- Job: carries air between a port in a trumpet's valve casing and a loop of tubing.
- Datum: the casing's axis, upright. The casing is 20.5 mm outside, with a bore honed to 17 mm after this part is brazed in.
- The port is a 12.75 mm round hole. Its centreline is square to the casing's axis and passes it 1.5 mm to one side.
- The next tube has an 11.7 mm bore and starts 17.5 mm from the datum at one port; at the other it is a slide tube that comes no nearer than 18 mm.
- A sleeve of 12.75 mm bore covers that joint and is soldered over the last 6 mm of this part.
- Worst load: 100 N pulling outwards along the tube, 12 mm off its centreline.
- Inside it is wet with breath at up to 0.2 bar.
- Two per trumpet, so 300 a year.

Drawn brass tube, C260, 12.7 mm outside and 11.7 mm inside, matches the next tube's bore and fits both the port and the sleeve with 0.05 mm for braze or solder. So this is a cut length of tube with one shaped end.

That end is cut to a cylinder of 8.55 mm radius about the casing's axis, 1.5 mm off the tube's own centreline. It follows the valve bore but stays 0.05 mm behind it, so the hone meets only the casing.

The outer end is square, 17.5 mm from the axis. With 6 mm inside the sleeve, 1.25 mm stays clear between sleeve and casing.

The 0.5 mm wall is enough: 100 N at 12 mm gives 1,200 / 56 = 21 MPa in bending, plus 5 MPa of pull, low even for brass softened by brazing.

The part in OpenSCAD (millimetres):

```openscad
// Straight knuckle. The tube's centreline is the z axis; the casing's axis lies along x, at y = 1.5 and z = 0.

$fn = 96;

BORE = 11.7;
TUBE_D = 12.7;
GAP = 0.05;
CASING_BORE = 17;
STRAIGHT_L = 17.5;  // the tube ends so far from the casing's axis,
ASIDE = 1.5;        // and its centreline passes so far to one side of it

// A round of diameter d, larger by GAP all round, that runs along x at the given y and z.
module seat(d, y, z) {
    translate([0, y, z])
        rotate([0, 90, 0])
            cylinder(r = d / 2 + GAP, h = 100, center = true);
}

module knuckle() {
    difference() {
        linear_extrude(STRAIGHT_L)
            difference() {
                circle(d = TUBE_D);
                circle(d = BORE);
            }
        seat(CASING_BORE, ASIDE, 0);
    }
}

knuckle();
```
